A pallet truck's fork needs a top for its tip. Origin: the middle of the fork blade's end, at the top surface.

The blade is 160 mm wide and 4.76 mm thick there, and the tip continues it flush to 140 mm ahead. The blade's sides are bent down from its top, with an outside radius of 13.8 mm. A 4.76 mm steel band will be bent to follow the edge you choose, and hangs below it. At the front the band needs a straight stretch for two 12 mm sensor holes, 22 mm apart. Brackets for a small roller hang from the underside, 44 mm ahead and 23 mm to each side.

The pallet's opening leaves 9.5 mm beside the blade on its outer side. The truck may arrive up to 30 mm off line, and the tip must still find its way in. The tip carries about 0.9 kN of the pallet's load. Make 600 a year.

The tip should continue the blade without a step, so it is the same 4.76 mm plate, in weldable S355. It is flat, and laser cutting gives the outline in one operation. Tumbling then breaks the edges.

The top is flush, but the blade's bent edges are round and the plate's are square. At the joint the plate's two rear corners therefore stand 5.7 mm proud of the bends, measured across the corner. When the tip is welded on, this step is filled with weld in a few passes. The weld is ground flush with the plate, and down to the bends over a slope about 20 mm long on the blade, so that nothing hooks on it as the fork backs out. This takes handwork at two corners of each fork, but the plate stays a plain flat cutting, with its rear corners square.

The outline starts at the blade's 160 mm and narrows to 104 mm over the 140 mm length. Each side comes in by 28 mm. With the 9.5 mm already beside the blade, the tip enters at up to 37 mm off line, against the 30 asked.

The two front corners have a 40 mm radius, so that they slide along a pallet block and don't dig in. A large radius is also easy to follow with the band. Between the corners about 38 mm of straight edge is left, enough for two 12 mm holes that span 34 mm. The plate has no holes of its own; band and brackets are welded to it.

The model, in CadQuery:

```python
"""Tip plate, with y and z as in the truck, and x from the fork's middle: the middle of the blade's end, at the top surface, is (0, 1371, 205), and the tip points along +y."""

import cadquery as cq

T5 = 4.76
FORK_TOP = 205
FORK_W = 160
HEEL_Y = 361
FORK_L = 1150
TIP_L = 140
TIP_HALF = 52
TIP_Y = HEEL_Y + FORK_L
WEB_Z = FORK_TOP - T5
BLADE_END = TIP_Y - TIP_L

# Its rear corners are square: weld fills the step to the blade's bends, and is ground to a slope on the blade
plate = (
    cq.Workplane("XY")
    .workplane(offset=WEB_Z)
    .polyline(
        [
            (FORK_W / 2, BLADE_END),
            (TIP_HALF, TIP_Y),
            (-TIP_HALF, TIP_Y),
            (-FORK_W / 2, BLADE_END),
        ]
    )
    .close()
    .extrude(T5)
    .edges("|Z")
    .edges(">Y")
    .fillet(40)
)

result = plate
```
